Two equal levers, one on a gearmotor and one on the cargo lid of a delivery robot, must turn together through 85°, and this piece couples them. Each has a shouldered pin 6 mm across at a radius of 40 mm, and the levers' axes lie 121.8 mm apart; the levers' side faces share one plane, and the piece runs beside it through a slot that is 39 mm long and leaves 6.5 mm beyond that plane. When the motor's clutch slips it carries 580 N, as a pull or a push. Rain reaches it, nobody will grease it, and 300 a year are made.

Equal levers turn together only if the link is as long as the distance between their axes, so the eyes stand 121.8 mm apart.

A straight bar 13 mm wide, cut from 3 mm plate, is enough. Beside an eye the pull sees (13 − 6.2) × 3 = 20 mm², or 28 MPa. Pushing is the harder case: flat plate of this length buckles at about 3.7 kN, six times the load. It also fits the 6.5 mm beyond the levers with room to spare.

The eyes are reamed to 6.2 mm. That lets the pins turn dry and takes up small errors between the two axes, at the price of a little play at the lid.

I choose 304 stainless because a coating would wear off in the eyes and let rust lock the joint. It is laser cut and tumbled, so no sharp edge meets a lead or a hand.

The part in FreeCAD (millimetres):

```python
"""Lid link."""

import math
import FreeCAD as App
import Part
from FreeCAD import Vector

GAP = 0.5
HOOD_X = 122
RIM_T = 3
LID_TOP = 638
LID_T = 20
HINGE_R = 16
HINGE_GAP = 2.5
LID_UNDER = LID_TOP - LID_T
HINGE = (HOOD_X - GAP - RIM_T - HINGE_GAP - HINGE_R, LID_UNDER + HINGE_R)
LID_LINK_T = 3
LID_PIN_D = 6
LID_MOTOR = (160, 528)


def polar(radius, angle):
    return Vector(radius * math.cos(math.radians(angle)), radius * math.sin(math.radians(angle)), 0)


def link_outline(first, second, length):
    """Two circles, at the origin and along x, joined by their tangents."""
    turn = math.degrees(math.acos((first - second) / length))
    end = Vector(length, 0, 0)
    a, b = polar(first, turn), polar(first, -turn)
    c, d = end + polar(second, -turn), end + polar(second, turn)
    return Part.Face(Part.Wire([
        Part.Arc(a, Vector(-first, 0, 0), b).toShape(),
        Part.LineSegment(b, c).toShape(),
        Part.Arc(c, Vector(length + second, 0, 0), d).toShape(),
        Part.LineSegment(d, a).toShape(),
    ]))


LID_LINK_L = math.dist(HINGE, LID_MOTOR)

link = link_outline(6.5, 6.5, LID_LINK_L).extrude(Vector(0, 0, LID_LINK_T))
for x in (0, LID_LINK_L):
    link = link.cut(Part.makeCylinder(LID_PIN_D / 2 + 0.1, LID_LINK_T + 2, Vector(x, 0, -1)))

result = link
Part.show(result)
```
